Behind a soft PTFE block, 76 x 90 x 12 mm, in a pump head, a plate has to spread the clamping load and hold two air-operated valves. Seen from the chamber's axis, 44 mm below the block's top, the valves' 19.84 mm spigots enter at y -31.5 and 30, each held by four M3 screws at ±10 and ±7.5 mm from its centre with about 440 N; steel sleeves of 8 mm pass at x ±30, y 36.5 and -38.5, each ringed by 18 mm disc springs that press 0.7 kN and must seat 6.1 mm from the block. Two 3 mm pins at (-31, -25) and (31, 25) stand 4 mm out of the block and must not escape, two M3 struts pull on the left edge at y -11 and 28, width across the head is scarce, and the yearly need is 800.

Stiffness in little depth decides the material. Stainless 304 at 7 mm is as stiff as aluminium at about 10 mm, and saves 3 mm of the head's width. It also gives strong threads: only 1 mm of metal lies between each M3 valve thread and the spigot's bore.

The 75 x 90 mm outline is laser-cut from plate. Both faces are then machined flat, because they set the springs' height and press on soft PTFE. The two 20 mm bores guide the spigots with 0.08 mm a side.

Spot faces 20 mm across and 0.9 deep bring the spring seats to 6.1 mm from the block. The sleeves pass through 8.2 mm holes, free to slide as the PTFE creeps.

The pin holes are blind, 5 mm deep for 4 mm of pin, and so shut the pins in. The strut threads enter the edge at half the plate's thickness.

CAD program (FreeCAD, mm):

```python
"""Backing plate. Spreads the bolts' load over the block, shuts the dowels in, and guides the two valve housings.
x and y are counted from the chamber's axis; z = 0 is the face away from the block, and z = 7 lies on the block"""

import math
import FreeCAD as App
import Part
from FreeCAD import Vector

PITCH = {1.6: 0.35, 2: 0.4, 3: 0.5, 4: 0.7, 5: 0.8, 8: 1}
DRILL_POINT = 140
CORNER_R = 3
STRUT_Z = (54, 93)
STRUT_STUD = 6
HEAD_Z = 65
HEAD_H, HEAD_TOP = 90, 44  # the top is counted from the chamber's axis
HEAD_MIDDLE = HEAD_TOP - HEAD_H / 2
BLOCK_T = 12
BACKING_T = 7
BACKING_W = 75
BOLTS = [(x, HEAD_MIDDLE + y) for x in (-30, 30) for y in (-37.5, 37.5)]
DOWELS = [(-31, -25), (31, 25)]
DOWEL_SLIP = 3.1
DOWEL_LENGTH = 22
DOWEL_IN = 6
HEAD_SPRING = 18, 8.2, 0.8, 0.95  # outside, bore, thickness and fitted height; 1.35 free, and 0.7 kN at each sleeve
SLEEVE = 20
SLEEVE_HOLE = 8.2
SPOT_FACE_D, SPOT_FACE = 20, BLOCK_T + BACKING_T + 2 * HEAD_SPRING[-1] - SLEEVE
VALVE_SCREW_X, VALVE_SCREW_Y = 10, 7.5
INLET_VALVE_Y = -31.5
FEED_VALVE_Y = 30
SPIGOT_D = 20
VALVE_SCREWS = [(x, y) for x in (-VALVE_SCREW_X, VALVE_SCREW_X) for y in (-VALVE_SCREW_Y, VALVE_SCREW_Y)]
UP = Vector(0, 0, 1)
DOWN = Vector(0, 0, -1)
REAR = Vector(1, 0, 0)


def drill(points, way, d, depth):
    return [Part.makeCylinder(d / 2, depth, Vector(*at), way) for at in points]


def drill_blind(points, way, d, depth):
    """Holes with a drill point beyond their depth."""
    tip = d / 2 / math.tan(math.radians(DRILL_POINT / 2))
    points_of_drill = [Part.makeCone(d / 2, 0, tip, Vector(*at) + way * depth, way) for at in points]
    return drill(points, way, d, depth) + points_of_drill


def tapped(points, way, size, length):
    """A blind thread's core runs three pitches further."""
    core = drill_blind(points, way, size - PITCH[size], length + 3 * PITCH[size])
    return core + drill(points, way, size, length)


def backing_plate_holes():
    valve_screws = [(x, y + valve, 0) for valve in (INLET_VALVE_Y, FEED_VALVE_Y) for x, y in VALVE_SCREWS]
    sleeves = [(x, y, 0) for x, y in BOLTS]
    dowels = [(x, y, BACKING_T) for x, y in DOWELS]
    struts = [(-BACKING_W / 2, z - HEAD_Z, BACKING_T / 2) for z in STRUT_Z]
    return (drill(valve_screws, UP, 3, BACKING_T)
            + drill(sleeves, UP, SLEEVE_HOLE, BACKING_T)
            + drill_blind(dowels, DOWN, DOWEL_SLIP, DOWEL_LENGTH - DOWEL_IN - BLOCK_T + 1)
            + tapped(struts, REAR, 3, STRUT_STUD + 1))


plate = Part.makeBox(BACKING_W, HEAD_H, BACKING_T, Vector(-BACKING_W / 2, HEAD_MIDDLE - HEAD_H / 2, 0))
plate = plate.makeFillet(CORNER_R, [e for e in plate.Edges if abs(e.Length - BACKING_T) < 1e-6])
spigots = drill([(0, INLET_VALVE_Y, 0), (0, FEED_VALVE_Y, 0)], UP, SPIGOT_D, BACKING_T)
spot_faces = drill([(x, y, 0) for x, y in BOLTS], UP, SPOT_FACE_D, SPOT_FACE)

result = plate.cut(spigots + spot_faces + backing_plate_holes())
Part.show(result)
```
